The rear half of a toy robot's torso carries its electronics; 200,000 a year. From the torso's middle, x runs across, y up and z back from the seam. The front half is 49 mm wide, and the mirrored side outline is 22.2 deep at y = 30, 37.1 at -12.8 and 24.6 at -30. Its 4.2 mm bosses, cored for 2 × 6 screws, end at z = -10.5 at (±12.75, 19.8) and -14.5 at (±10.5, -21). A 40 × 30 board has its rear face at z = 19.8 and holes at (±16.5, 4). From it rise a USB-C shell at (-4.6, 3.5) to z = 26.3, a fingertip-worked switch lever at (6.6, 3) to 31.3, and a charge light shows at (6.6, 7.6). A 17 mm neck leaves the top; its lug sweeps a 14 mm radius, and a foam washer on y = 26.2 needs squeezing from 3 to 2.5 mm. Side-panel flanges fill x = 21 to 22.9, and the panels stand out through the flanks, 2.5 mm inside the side outline. The head can press down with 48 N.

The shell is injection moulded in ABS with 1.5 mm walls and is pulled straight back, so every boss and well lies along z.

The front bosses end ahead of the seam. Four tubes therefore reach forward to them, each with a 4.8 mm well and a 1.4 mm floor, and short 6 mm screws are enough. A 4.4 mm socket in each tube's end centres the boss. Webs tie the tubes to roof and floor; the upper ones start 8.5 mm behind the seam, clear of the neck's lug.

A recess of 34 × 15 mm, with its floor at z = 26.4, brings the skin down to the USB shell and leaves a fingertip room at the lever. Two screw bosses and two ribs carry the board.

Inside each flank, a 1 mm rib and the outer lip form the groove for the side panel. Ramps under the roof ride up on the foam washer as the halves close, so its edge doesn't catch.

The part in build123d (millimetres):

```python
"""Torso back."""

import math
from functools import cache
from build123d import *

def sin(angle):
    return math.sin(math.radians(angle))


def cos(angle):
    return math.cos(math.radians(angle))


def tan(angle):
    return math.tan(math.radians(angle))


def polar(radius, angle, about=(0, 0)):
    return about[0] + radius * cos(angle), about[1] + radius * sin(angle)


def bearing(start, end):
    return math.degrees(math.atan2(end[1] - start[1], end[0] - start[0]))


WALL = 1.5
RIB = 1
CORE_DRAFT = 0.6  # ribs, bosses and bores
PLAY = 0.2  # running fits, on the diameter
SLIP = 0.15  # keys and locating pins
LEAD_IN = 0.3
SCREW_D = 2
SCREW_GRIP = 4.8
PILOT_D, CLEAR_D, BOSS_D = 1.6, 2.2, 4.2
WELL_D, WELL_WALL, WELL_FLOOR, WELL_SPIGOT = 4.8, 1.1, 1.4, 0.8
TORSO_W, TORSO_H, TORSO_EDGE = 24.5, 30, 2.2
TORSO_TOP, TORSO_WAIST, TORSO_FOOT = 22.2, (37.1, -12.8), 24.6
TORSO_PEAK = TORSO_H + TORSO_TOP * tan(CORE_DRAFT)
KEEL_W, KEEL_DEEP, KEEL_TOP, KEEL_R, KEEL_EDGE = 17, 1.4, -19, 2.5, 0.8  # the recess between the two runners
TORSO_SCREWS = {(x * way, y): joint for x, y, joint in ((12.75, 19.8, 10.5), (10.5, -21, 14.5)) for way in (1, -1)}  # boss and well meet ahead of the seam
BAY, BAY_Y, BAY_Z = (34, 15), 3.5, 26.4  # the recess for switch and charging socket, with room for a fingertip
SIDE_INSET = 2.5
FLANGE_Z = 21
FLANGE_PLAY = SLIP / 2  # on each side, so that the torso doesn't rattle on the side panels
NECK_D = 17
NECK_FLANGE_D = 23.4
NECK_RAMP = (0.7, 1, 2.5)
BOARD = (40, 30)
BOARD_Z = 19.8
BOARD_SCREWS = [(16.5, 4), (-16.5, 4)]
USB_AT, USB = (-4.6, 3.5), (8.94, 3.26, 6.5)  # USB-C receptacle shell
SWITCH_AT = (6.6, 3)
SWITCH_LEVER = (2, 1.5, 7)
SWITCH_TRAVEL = 2
CHARGE_LIGHT_AT = (6.6, 7.6)
CUT, KEEP = Mode.SUBTRACT, Mode.INTERSECT


def belt(circles):
    """The outline drawn tight round circles (x, y, r), listed anticlockwise."""
    pairs = list(zip(circles, circles[1:] + circles[:1]))
    normals = [bearing(a, b) - math.degrees(math.acos((a[2] - b[2]) / math.dist(a[:2], b[:2]))) for a, b in pairs]

    def outline(grow=0):
        with BuildSketch() as sketch:
            with BuildLine():
                for (a, b), before, after in zip(pairs, normals[-1:] + normals, normals):
                    CenterArc(a[:2], a[2] + grow, before, (after - before) % 360)
                    Line(polar(a[2] + grow, after, a), polar(b[2] + grow, after, b))
            make_face()
        return sketch.sketch

    return outline


def rounded(corners, least=0.4):
    """The polygon through corners (x, y, radius), listed anticlockwise; no radius shrinks below least."""

    def outline(grow=0):
        turns = []
        for before, corner, after in zip(corners[-1:] + corners, corners, corners[1:] + corners[:1]):
            start, turn = bearing(before, corner) - 90, (bearing(corner, after) - bearing(before, corner) + 180) % 360 - 180
            radius = math.copysign(max(corner[2] + math.copysign(1, turn) * grow, least), turn) if corner[2] else 0
            centre = polar((grow - radius) / cos(turn / 2), start + turn / 2, corner)
            turns.append([polar(radius, start + part * turn, centre) for part in (0, 0.5, 1)])
        with BuildSketch() as sketch:
            with BuildLine():
                for corner, arc, following in zip(corners, turns, turns[1:] + turns[:1]):
                    if corner[2]:
                        ThreePointArc(*arc)
                    Line(arc[2], following[0])
            make_face()
        return sketch.sketch

    return outline


def oblong(width, height, radius=0, at=(0, 0)):
    return rounded([(at[0] + x * width / 2, at[1] + y * height / 2, radius) for x, y in ((1, -1), (1, 1), (-1, 1), (-1, -1))])


def stadium(length, width, at=(0, 0)):
    return belt([(at[0] + way * (length - width) / 2, at[1], width / 2) for way in (-1, 1)])


def stack(outline, levels, plane=Plane.XY):
    """A solid through the outline at levels (height, grow)."""
    with BuildPart() as solid:
        for height, grow in levels:
            with BuildSketch(plane.offset(height)):
                add(outline(grow))
        loft(ruled=True)
    return solid.part


def prism(outline, start, end, grow=0, plane=Plane.XY):
    with BuildPart() as solid:
        with BuildSketch(plane.offset(start)):
            add(outline(grow))
        extrude(amount=end - start)
    return solid.part


def drafted(outline, tip, root, grow=0, plane=Plane.XY, draft=CORE_DRAFT):
    """A rib, pad or pocket that has its size at the tip and widens toward the root."""
    return stack(outline, [(tip, grow), (root, grow + abs(root - tip) * tan(draft))], plane)


def turned(profile, plane=Plane.XY, edges=()):
    """The profile (radius, height) revolved about the plane's normal; edges: (corner, radius) to round."""
    with BuildPart() as solid:
        with BuildSketch(Plane(plane.origin, plane.x_dir, -plane.y_dir)) as section:
            Polygon(*profile, align=None)
            for corner, radius in edges:
                fillet(section.vertices().sort_by_distance((*corner, 0))[0], radius)
        revolve(axis=Axis(plane.origin, plane.z_dir))
    return solid.part


def post(d, tip, root, draft=CORE_DRAFT):
    """A round post or core pin along Z, d at its tip."""
    return turned([(0, tip), (d / 2, tip), (d / 2 + abs(root - tip) * tan(draft), root), (0, root)])


def well_tube(joint, root):
    """The tube of a screw well, from the wall at root to where it takes the other half's boss."""
    return post(WELL_D + 2 * WELL_WALL, joint - math.copysign(WELL_SPIGOT, root - joint), root)


def well(joint, mouth):
    """What is cored out of that tube: well, clearance hole, and the socket that centres the boss."""
    way = math.copysign(1, mouth - joint)
    floor, rim = joint + way * WELL_FLOOR, joint - way * WELL_SPIGOT
    socket = (BOSS_D + PLAY) / 2
    return turned([(0, rim), (socket + LEAD_IN, rim), (socket, joint), (CLEAR_D / 2, joint), (CLEAR_D / 2, floor), (WELL_D / 2, floor), (WELL_D / 2 + abs(mouth - floor) * tan(CORE_DRAFT), mouth), (0, mouth)])


def pilot(mouth, floor, screw_d=SCREW_D, grip=SCREW_GRIP):
    """The cored hole of a boss: it has its size half way along the screw's grip."""
    way, r = math.copysign(1, floor - mouth), lambda deep: screw_d / 2 * PILOT_D / SCREW_D + (grip / 2 - deep) * tan(CORE_DRAFT)
    return turned([(0, mouth), (screw_d / 2 + 0.1, mouth), (r(LEAD_IN), mouth + way * LEAD_IN), (r(abs(floor - mouth)), floor), (0, floor)])


TORSO_CORNERS = [(TORSO_FOOT, -TORSO_H, 5), (*TORSO_WAIST, 5), (TORSO_TOP, TORSO_H, 4)]
half_outline = rounded([(-6, -TORSO_PEAK - 6 * tan(CORE_DRAFT), 0), *TORSO_CORNERS, (-6, TORSO_PEAK + 6 * tan(CORE_DRAFT), 0)])


def torso_plan(width):
    """All that lies within a width which narrows from the seam by the draft."""
    plan = rounded([(way * (width - z * tan(CORE_DRAFT)), z, 0) for way, z in ((1, -8), (1, 45), (-1, 45), (-1, -8))])
    return prism(plan, -2 * TORSO_H, 2 * TORSO_H, plane=Plane.XZ)


@cache
def torso_body(inset):
    """One half of the torso, running a little past the seam."""
    with BuildPart() as keel:
        add(drafted(oblong(2 * KEEL_W, TORSO_H, KEEL_R, (0, KEEL_TOP - TORSO_H / 2)), -8, 2 * TORSO_TOP, inset - 0.2))
        add(prism(half_outline, -2 * TORSO_W, 2 * TORSO_W, -KEEL_DEEP - inset, Plane.ZY), mode=CUT)
    with BuildPart() as body:
        add(prism(half_outline, -2 * TORSO_W, 2 * TORSO_W, -inset, Plane.ZY))
        add(torso_plan(TORSO_W - inset), mode=KEEP)
        flanks = body.faces().sort_by(Axis.X)
        fillet([edge for face in (flanks[0], flanks[-1]) for edge in face.edges() if edge.center().Z > 0], TORSO_EDGE - inset)
        uncut = body.part
        add(keel.part, mode=CUT)
        if not inset:
            skin = uncut.shell()
            fillet([edge for edge in body.edges() if abs(edge.center().X) < KEEL_W + 1 and edge.center().Y < KEEL_TOP + 1 and edge.center().Z > 0 and all(skin.distance_to(edge @ at) < 0.01 for at in (0, 0.5, 1))], KEEL_EDGE)
    return body.part


@cache
def torso_room():
    with BuildPart() as ribs:  # with the lip they make the groove for each side panel's flange
        add(prism(half_outline, -TORSO_W, TORSO_W, -WALL / 2, Plane.ZY))
        add(prism(half_outline, -TORSO_W, TORSO_W, -WALL - 1.8, Plane.ZY), mode=CUT)
        with BuildPart(mode=KEEP):
            for way in (1, -1):
                add(prism(oblong(RIB, 2 * TORSO_H - 14, at=(way * (FLANGE_Z - FLANGE_PLAY - RIB / 2), 0)), 0, 2 * TORSO_TOP))
    with BuildPart() as room:
        add(torso_body(WALL))
        add(ribs.part, mode=CUT)
    return room.part


@cache
def torso_openings():
    """The side windows that the panels fill, and the neck's bore with the ramps that ride up on the washer."""
    roof, r, (rise, at_bore, at_seam) = TORSO_PEAK - WALL, (NECK_D + PLAY) / 2, NECK_RAMP
    with BuildPart() as openings:
        for way in (1, -1):
            add(prism(half_outline, way * (TORSO_W - 2.6), way * (TORSO_W + 2), -SIDE_INSET + SLIP, Plane.ZY))
        add(turned([(0, roof - rise), (r + 2 * at_bore, roof - rise), (r, roof + rise), (r, roof + 2 * WALL), (0, roof + 2 * WALL)], Plane.ZX))
        add(prism(rounded([(-at_seam, roof - 0.1, 0), (at_seam, roof - 0.1, 0), (0, roof + rise - 0.05, 0)]), -NECK_FLANGE_D / 2 - PLAY, NECK_FLANGE_D / 2 + PLAY, plane=Plane.ZY))
    return openings.part


def gusset(at, tip):
    """A web that ties a boss or screw well to the roof or floor"""
    x, y = at
    return drafted(oblong(RIB - 0.1, 10, at=(x, y + math.copysign(6, y))), tip, 2 * TORSO_TOP)


bay = oblong(*BAY, 2, (0, BAY_Y))
with BuildPart() as room:
    add(torso_room())
    add(drafted(bay, BAY_Z - WALL, 2 * TORSO_TOP, WALL, draft=2), mode=CUT)
    with Locations(*BOARD_SCREWS):
        add(post(BOSS_D, BOARD_Z, 2 * TORSO_TOP), mode=CUT)
    for way in (1, -1):  # the board's lower edge rests on two ribs
        add(drafted(oblong(RIB, 4, at=(way * 9, 2 - BOARD[1] / 2)), BOARD_Z, 2 * TORSO_TOP), mode=CUT)
    for at, joint in TORSO_SCREWS.items():
        with Locations(at):
            add(well_tube(-joint, 2 * TORSO_TOP), mode=CUT)
        add(gusset(at, 8.5 if at[1] > 0 else 0.5), mode=CUT)  # the upper ones begin behind the neck's lug
with BuildPart() as shell:
    add(torso_body(0))
    split(bisect_by=Plane.XY)
    add(room.part, mode=CUT)
    add(torso_openings(), mode=CUT)
    for at, joint in TORSO_SCREWS.items():
        with Locations(at):
            add(well_tube(-joint, 0))
            add(well(-joint, 2 * TORSO_TOP), mode=CUT)
    with Locations(*BOARD_SCREWS):
        add(pilot(BOARD_Z, BAY_Z - 1.1), mode=CUT)
    add(drafted(bay, BAY_Z, 2 * TORSO_TOP, draft=2), mode=CUT)
    add(prism(stadium(USB[0] + 0.8, USB[1] + 0.8, USB_AT), BAY_Z - 2, BAY_Z + 1), mode=CUT)
    add(prism(oblong(SWITCH_LEVER[0] + SWITCH_TRAVEL + 1, SWITCH_LEVER[1] + 1, 0.5, SWITCH_AT), BAY_Z - 2, BAY_Z + 1), mode=CUT)
    with Locations((*CHARGE_LIGHT_AT, BAY_Z)):
        Cylinder(0.8, 4, mode=CUT)

result = shell.part
```
